This part joins a printed finger, 3.5 mm thick at its foot, to the two parallel links that move it in a small robot gripper. The links' forks are 16.9 mm wide inside and hold 2.5 mm pins 21 mm apart, and measured from the front pin toward the rear one, the finger's four M3 screws, 8 mm long, sit at 3.8 and 14.8 mm, 5 mm to each side of the middle. The links are 5 mm thick, turn by 50 degrees about the pins and, with the jaws closed, come within 27.7 degrees of the line from the front pin to the rear one. The rear link's fork closes 9 mm behind its pin, the front link's 13.5 mm behind its own, with corners of 2.5 mm radius. The finger pushes with up to 17 N as far as 37 mm ahead of the front pin, and 400 are needed a year.

The finger is a wear part, so its screws need metal threads that outlast several fingers. The carrier is therefore a small plate of aluminium 6061, laser-cut in profile, milled round at both ends, then drilled and reamed for the pins and tapped in a jig.

It is 16.4 mm wide, 0.25 mm clear of the forks on each side. Both ends are rounded to 3 mm about their pins, so the rear one turns freely inside its 9 mm of fork. From the front pin the plate runs back past the end of the front link's fork, whose rounded corners come to 12.1 mm from the pin at the plate's edges. With the jaws closed, 12.1 x sin 27.7 - 2.5 x cos 27.7 - 3 = 0.4 mm remains there while the plate runs midway in the fork. Once it has slid against one side, its edge meets the start of the rounded corner, 11 mm from the pin, and 11 x sin 27.7 - 2.5 x cos 27.7 - 3 = -0.1 mm: as drawn, with sharp edges, it touches. The two long edges of the face away from the finger must get a 0.3 mm bevel, which leaves 0.2 mm.

The 6 mm thickness gives the screws their thread: 8 mm less 3.5 mm of finger leaves 4.5 mm. Pin holes and threads lie apart along the plate. The tightest place is between the front pin and the screws beside it, where 3.8 - 1.25 - 1.5 = 1.05 mm remains.

Full grip bends the plate with at most 17 x 37 = 629 N mm. Across two threads 10.4 mm of width is left, so the stress is 629 / (10.4 x 36 / 6) = 10 MPa. A notch in each end leaves two lugs round each pin.

CAD program (build123d, mm):

```python
"""Finger carrier."""

from build123d import *

CARRIER_L = 21
PIN_HOLE = 2.5
BODY_HALF = 8.2
FORK_OUT = 12.5
LASER_R = 2.5
CARRIER_T, CARRIER_NOTCH = 6, (2.5, 5.4)
FINGER_SCREWS = [(s - CARRIER_L, z) for s in (6.2, 17.2) for z in (-5, 5)]
HANGING = (Align.CENTER, Align.CENTER, Align.MAX)


def bores(plane, points, d, depth):
    """Flat-ended holes, from the plane inward."""
    with Locations(plane), Locations(*points):
        Cylinder(d / 2, depth, align=HANGING, mode=Mode.SUBTRACT)


def level(z):
    return Plane.XY.offset(z)


def outline(plane, points, corner=0):
    with BuildSketch(plane) as s:
        with BuildLine():
            Polyline(*points, close=True)
        make_face()
        if corner:
            fillet(s.vertices(), corner)
    return s.sketch


def both_sides(half):
    return [*half, *((x, -y) for x, y in reversed(half))]


def corners_near(sketch, *points):
    return [sketch.vertices().sort_by_distance((x, y, 0))[0] for x, y in points]


def side(y):
    return Plane.XZ.offset(y)


def carrier_outline():
    back, front, (deep, wide) = -CARRIER_L - CARRIER_T / 2, CARRIER_T / 2, CARRIER_NOTCH
    half = [(deep - CARRIER_L, wide / 2), (back, wide / 2), (back, BODY_HALF), (front, BODY_HALF), (front, wide / 2), (-deep, wide / 2)]
    with BuildSketch() as s:
        add(outline(Plane.XY, both_sides(half)))
        fillet(corners_near(s, *both_sides([half[0], half[-1]])), LASER_R)
    return s.sketch


def pinned_plate(sketch, thick, start, end):
    """A plate on edge, rounded about its two pins."""
    with BuildPart() as p:
        extrude(Plane.XZ * sketch, thick / 2, both=True)
        with BuildSketch(), Locations(((start + end) / 2, 0)):
            SlotCenterToCenter(end - start, thick)
        extrude(amount=FORK_OUT + 1, both=True, mode=Mode.INTERSECT)
        bores(level(FORK_OUT), [(start, 0), (end, 0)], PIN_HOLE, 2 * FORK_OUT)
    return p.part


with BuildPart() as p:
    add(pinned_plate(carrier_outline(), CARRIER_T, -CARRIER_L, 0))
    bores(side(CARRIER_T / 2), FINGER_SCREWS, 3, CARRIER_T)

result = p.part
```
